The arm of a pipe robot rolls on a hollow shaft, and this gear turns that shaft.

- Driving pinion: module 1, 13 teeth, 20° pressure angle, profile shift +0.35, hardened, 18.5 wide. Its axis is 30 mm from the shaft's.
- A second 13-tooth pinion with the same shift and distance drives an angle sensor.
- Shaft seat: 26 in diameter and 17.5 long, with two opposite keys, 8 wide and 16 long, standing 3 mm out. A shoulder lies in front; behind, a lock nut with a 32 mm face must clamp the gear, not the shaft.
- Torque 41 N m, peak 60, at 3 rpm, both ways.
- The room round it has a radius of 25.5.
- Greased and dry; 40 a year.

Two pinions with 13 teeth at 30 mm centres fix the count: 2 x 30 / 1 - 13 = 47 teeth. The pinions are shifted by +0.35 so that they aren't undercut, and this gear takes -0.35 to keep the centre distance. Its tip radius is then 24.15, which clears the room by 1.3 mm.

The peak is 60 / 0.0235 = 2,550 N at the teeth. Over 18 mm of width that is 142 N per mm on module 1, too much for soft steel. So it is turned, hobbed and broached from 16MnCr5 and case-hardened, and the bore is ground afterwards.

The width of 18 stands 0.5 mm beyond the seat, so the nut clamps the gear. Two keyways, 3.3 deep, leave 5.1 mm of steel below the teeth. At the peak each key presses with about 96 MPa over its straight 8 mm.

The model, in FreeCAD:

```python
"""Roll gear."""

import math
import FreeCAD as App
import Part
from FreeCAD import Vector

ROLL_M = 1
ROLL_TEETH = 47
ROLL_SHIFT = 0.35
ROLL_GEAR_AT = 19.2
ROLL_GEAR_W = 18
ROLL_SEAT = 26
KEY_SIZES = {4: (4, 2.5, 1.8), 5: (5, 3, 2.3), 6: (6, 3.5, 2.8), 8: (7, 4, 3.3)}  # DIN 6885 by width: height, depth in the shaft and in the hub
ROLL_KEY = (ROLL_SEAT, ROLL_GEAR_AT + 8.7, 8, 16, 2)


def block(x0, x1, y0, y1, z0, z1):
    return Part.makeBox(x1 - x0, y1 - y0, z1 - z0, Vector(x0, y0, z0))


def bored(d, depth, lead):
    """The cutter of a bore that goes up from z = 0, with a lead-in chamfer."""
    corners = [(0, 0), (d / 2 + lead, 0), (d / 2, lead), (d / 2, depth), (0, depth), (0, 0)]
    section = Part.Face(Part.makePolygon([Vector(r, 0, z) for r, z in corners]))
    return section.revolve(Vector(0, 0, 0), Vector(0, 0, 1), 360)


def keyway_top(d, width):
    return d / 2 + KEY_SIZES[width][2]


def keyway(key, z0, z1):
    """Through a hub."""
    d, _, width, _, count = key
    return block(-keyway_top(d, width) * (count - 1), keyway_top(d, width), -width / 2, width / 2, z0, z1)


def flank(module, teeth, shift, backlash, steps=5):
    """Radius and half angle of a 20 degree involute tooth, from its foot to its tip."""
    pitch, angle = module * teeth / 2, math.radians(20)
    base, root, tip = pitch * math.cos(angle), pitch - (1.25 - shift) * module, pitch + (1 + shift) * module
    half = (module * (math.pi / 2 + 2 * shift * math.tan(angle)) - backlash) / (2 * pitch) + math.tan(angle) - angle
    foot = max(base, root)
    radii = [foot + (tip - foot) * (k / (steps - 1)) ** 1.5 for k in range(steps)]
    return root, [(r, math.degrees(half - math.tan(math.acos(base / r)) + math.acos(base / r))) for r in radii]


def polar(radius, angle):
    return Vector(radius * math.cos(math.radians(angle)), radius * math.sin(math.radians(angle)), 0)


def spline(points):
    curve = Part.BSplineCurve()
    curve.interpolate(points)
    return curve.toShape()


def backlash_of(module):
    return round(0.04 + 0.05 * module, 2)


def gear_face(module, teeth, shift=0):
    """An involute gear's outline, with a tooth on +x."""
    root, side = flank(module, teeth, shift, backlash_of(module))
    edges, step = [], 360 / teeth
    for k in range(teeth):
        rise = [polar(r, k * step - a) for r, a in side]
        fall = [polar(r, k * step + a) for r, a in reversed(side)]
        feet = [polar(root, k * step + a) for a in (-side[0][1], side[0][1], step - side[0][1])]
        if side[0][0] > root:
            edges.append(Part.makeLine(feet[0], rise[0]))
        edges += [spline(rise), Part.Arc(rise[-1], polar(side[-1][0], k * step), fall[0]).toShape(), spline(fall)]
        if side[0][0] > root:
            edges.append(Part.makeLine(fall[-1], feet[1]))
        edges.append(Part.makeLine(feet[1], feet[2]))
    return Part.Face(Part.Wire(edges))


gear = gear_face(ROLL_M, ROLL_TEETH, -ROLL_SHIFT).extrude(Vector(0, 0, ROLL_GEAR_W))
gear = gear.cut(bored(ROLL_SEAT, ROLL_GEAR_W, 0.5))
gear = gear.cut(keyway(ROLL_KEY, 0, ROLL_GEAR_W))

result = gear
Part.show(result)
```
